- Closes a round hole in the side of a camera jib's tube, and at the same time pins a plastic guide inside that tube.
- Datum: the inner face of the tube's wall. The wall is 1.5 mm thick and its hole is 18 mm across.
- The guide's tongue begins 0.15 mm further in and is 4.2 mm thick, with a 6 mm hole right through, concentric with the tube's.
- Behind the tongue, 0.15 mm away, an aluminium bar slides past. Nothing may touch it.
- The bar can drag the guide along the tube with about 70 N.
- Visible from outside, so it may not stand proud of the tube.
- It goes in from outside by hand and must stay in without glue.
- Yearly need: 2,000.

Staying in without glue asks for a barb, and a barb needs a material that gives a little. The plug is turned from black acetal rod in one holding.

The head is 17.9 mm across and 1.5 mm thick. It rests on the tongue, so its face ends 0.15 mm below the tube's outside. Its rim bears on the edge of the tube's hole and takes the lengthwise drag. The stem passes this on to the guide: 70 N over a 5.8 mm root is 2.7 MPa in shear.

The stem has two lands of 6.1 mm, which press into the 6 mm hole. The inner one has a tapered lead and a square back, so it enters more easily than it leaves. At 3.8 mm the stem ends 0.4 mm inside the tongue, clear of the sliding bar.

The part in CadQuery (millimetres):

```python
"""Plug. Fills the hole in the tube's side; its barbed stem pins the guide.

z points out of the tube; z = 0 is the head's underside, on the guide's tongue, 0.15 mm further in than the inner face of the tube's wall.
"""

import cadquery as cq

TUBE = 32
TUBE_IN_W = 29
PLUG_D, PLUG_STEM_D = 18, 6


def turned(*outline):
    """Revolves a half section about z. A corner is (diameter, z)."""
    return (
        cq.Workplane("XZ")
        .polyline([(d / 2, z) for d, z in outline])
        .close()
        .revolve(360, (0, 0, 0), (0, 1, 0))
    )


barb, root, head = PLUG_STEM_D + 0.1, PLUG_STEM_D - 0.2, (TUBE - TUBE_IN_W) / 2
rim, edge = PLUG_D - 0.1, 0.3  # the head's diameter and its chamfer

result = turned(
    (0, -3.8), (root, -3.8), (barb, -3.3), (barb, -2.4), (root, -2.4), (root, -1.4), (barb, -1), (barb, 0),
    (rim, 0), (rim, head - edge), (rim - 2 * edge, head), (0, head),
)
```
